The top tier of a stepped vibrating bowl needs its round wall. It stands around a floor plate of 213 mm radius; heights are from that plate's underside. Caps 8 mm high leave the bowl on a track whose underside is at 20 and whose top is at 23. This track passes through the wall on a slant, between 62° and 135° around the bowl, and carries 4 mm fences. An operator pours 3 kg of caps over the rim, which may be at most 100 mm high. The whole bowl twists to and fro about 52 times a second. One for each of 40 machines a year.

Because the track crosses the wall at a slant, the opening has to be long and low. It spans 73°, about 273 mm of the wall, from 20 to 38 mm high: the caps' tops are at 31, so 7 mm is free above them.

The wall is 80 mm high, which leaves an unbroken band of 42 mm over the opening to hold the ring round. It is 2 mm stainless 304, thick enough to weld to the floor and the track without much distortion.

The strip and its opening are cut flat by laser, then rolled to 213 mm inside radius and seam welded. It is too large and limp to tumble, so both edges of the rim, where hands and caps pass, and the lower outside edge get a 0.3 mm break by hand. Fingers also reach into the opening to free a jammed cap, and bare laser-cut edges could cut them, so it gets the same 0.3 mm break all round, inside and outside. This is done before the track is welded on, and does the weld no harm. It is painted with the bowl.

The model, in build123d:

```python
"""Upper wall."""

from functools import cache
from build123d import *

SHEET_BREAK = 0.3
DIAL_T = 12
DIAL_LOW = 932
DIAL_TOP = DIAL_LOW + DIAL_T
NEST_FLOOR = 4
FEED_Z = DIAL_TOP + NEST_FLOOR  # the caps travel at this height from bowl to chute
DISC_LOW = 810
TOP_DISC_T = 14
BOWL_LOW = DISC_LOW + TOP_DISC_T
BOWL_WALL = 2
TIER_R, TIER_Z = (141, 179, 213), (BOWL_LOW, 876, 925, 1005)  # inside radii, and the heights between the tiers
WELD_GAP = 0.1
OUTLET_T = 3
OUTLET_START = 135
OUTLET_LOW = FEED_Z - OUTLET_T
BOWL_GATE, BOWL_GATE_H = (62, OUTLET_START + WELD_GAP), 18  # the opening in the top wall, in degrees
CUT = Mode.SUBTRACT


def shell(r, t, height, turn=360, gap=0):
    with BuildSketch(Plane.XZ.rotated((0, 0, gap / 2))) as section:
        with Locations((r, 0)):
            Rectangle(t, height, align=Align.MIN)
    revolve(section.sketch, Axis.Z, turn - gap)


def tier_wall(tier):
    with BuildPart() as tier_shell:
        shell(TIER_R[tier], BOWL_WALL, TIER_Z[tier + 1] - TIER_Z[tier])
        chamfer(tier_shell.faces().sort_by(Axis.Z)[0].outer_wire().edges(), SHEET_BREAK)
    return tier_shell.part


@cache
def make_upper_wall():
    with BuildPart() as upper:
        add(tier_wall(2))
        chamfer(upper.faces().sort_by(Axis.Z)[-1].edges(), SHEET_BREAK)  # the rim over which the caps are poured
        with BuildSketch(Plane.XZ.rotated((0, 0, BOWL_GATE[0]))):  # the outer track leaves here
            with Locations((TIER_R[2] - 1, OUTLET_LOW - TIER_Z[2])):
                Rectangle(BOWL_WALL + 2, BOWL_GATE_H, align=Align.MIN)
        revolve(axis=Axis.Z, revolution_arc=BOWL_GATE[1] - BOWL_GATE[0], mode=CUT)
        mouths = [wire for face in upper.faces().filter_by(GeomType.CYLINDER) for wire in face.inner_wires()]
        chamfer([edge for mouth in mouths for edge in mouth.edges()], SHEET_BREAK)  # fingers reach in here to free a jammed cap
    return upper.part


result = make_upper_wall()
```
